To survive near a fire, the robot sprays its own covers from a post on the roof. Please design the post. Datum: the roof's outer face, on the post's axis.

- Roof and backing plate: 6.7 thick together, hole 22.5.
- Supply: 1.0 MPa from below, through a quick coupling that takes a plain 19 mm tube end, 40 under the roof.
- Deflector: a disc above you, its underside at 148, flat between radii of 18 and 28. It has an M10 thread through a hub 22 across, whose lower end is at 137.

The post must send about 0.8 L/s evenly round, against the flat of the disc. Someone may grab it: take 300 N sideways at 150 high. The water can be salty and carries fine grit past a strainer. One per robot, 20 robots a year.

Six jets of 2.5 mm give 6 × 4.9 mm² × 0.62 × 44.7 m/s = 0.82 L/s. Smaller and more numerous holes would spread better but clog sooner. They leave at 128 mm, 60 degrees apart and rising at 55 degrees, so they strike the disc at a radius of 25, on its flat.

The post is 22 mm across with a 15 mm bore, in which the water moves at 4.6 m/s. The slanted holes are about 6 mm long in the 3.5 mm wall, enough to guide a jet.

A flange of 34 mm sits on the roof. Below it follow an M22 × 1.5 thread for a nut and a 19 mm tail for the coupling; on top, an M10 stud holds the disc. The grab makes 45 N m. Even if all of it reached the relief under the flange, 19.6 mm across, that would be 93 MPa.

Brass turns and drills easily and doesn't rust shut. The ordinary free-cutting grade won't do, though: salty water leaches out its zinc and leaves the thin walls weak and porous. So the post is turned from dezincification-resistant brass, CW602N, which machines nearly as well.

The model, in FreeCAD:

```python
"""Spray mast. Self-cooling sprinkler: six jets, 0.8 L/s in all, strike the deflector, whose rim turns them down onto the covers."""

import math
import FreeCAD as App
import Part
from FreeCAD import Vector

PANEL_THREAD = 22
MAST_H = 150
MAST_D = 22
MAST_BORE = 15
MAST_TOP = 22
MAST_THREAD = 22
MAST_RELIEF = 2.5
MAST_PIN = 13
JET_D, JET_DROP, JET_RISE, JET_ANGLES = 2.5, 22, 55, (0, 60, 120, 180, 240, 300)  # the sprinkler's jets


def sin(degrees):
    return math.sin(math.radians(degrees))


def cos(degrees):
    return math.cos(math.radians(degrees))


def section(*corners):
    """Half the section of a round piece, in (radius, z)."""
    points = [Vector(x, 0, z) for x, z in corners]
    return Part.Face(Part.makePolygon(points + points[:1]))


MAST_JETS = [(Vector(MAST_D / 2 * cos(a), MAST_D / 2 * sin(a), MAST_H - JET_DROP),
              Vector(cos(a) * cos(JET_RISE), sin(a) * cos(JET_RISE), sin(JET_RISE)))
             for a in JET_ANGLES]
JET_L = 12

# Turned from dezincification-resistant brass CW602N, because the water can be salty
r, thread, shoulder = MAST_D / 2, PANEL_THREAD / 2, MAST_H - MAST_PIN
mast = section((0, MAST_H - MAST_TOP), (MAST_BORE / 2, MAST_H - MAST_TOP), (MAST_BORE / 2, -40),
               (9.5 - 0.5, -40), (9.5, -40 + 0.5), (9.5, -MAST_THREAD),
               (thread - 1, -MAST_THREAD), (thread, -MAST_THREAD + 1), (thread, -MAST_RELIEF),
               (thread - 1.2, -MAST_RELIEF), (thread - 1.2, 0),
               (17, 0), (17, 6 - 1), (17 - 1, 6), (r, 6), (r, shoulder), (3.9, shoulder),
               (3.9, shoulder + MAST_RELIEF), (5, shoulder + MAST_RELIEF),
               (5, MAST_H - 1), (5 - 1, MAST_H), (0, MAST_H)).revolve(Vector(0, 0, 0), Vector(0, 0, 1), 360)
mast = mast.cut([Part.makeCylinder(JET_D / 2, JET_L + 4, origin - direction * JET_L, direction)
                 for origin, direction in MAST_JETS])

result = mast
Part.show(result)
```
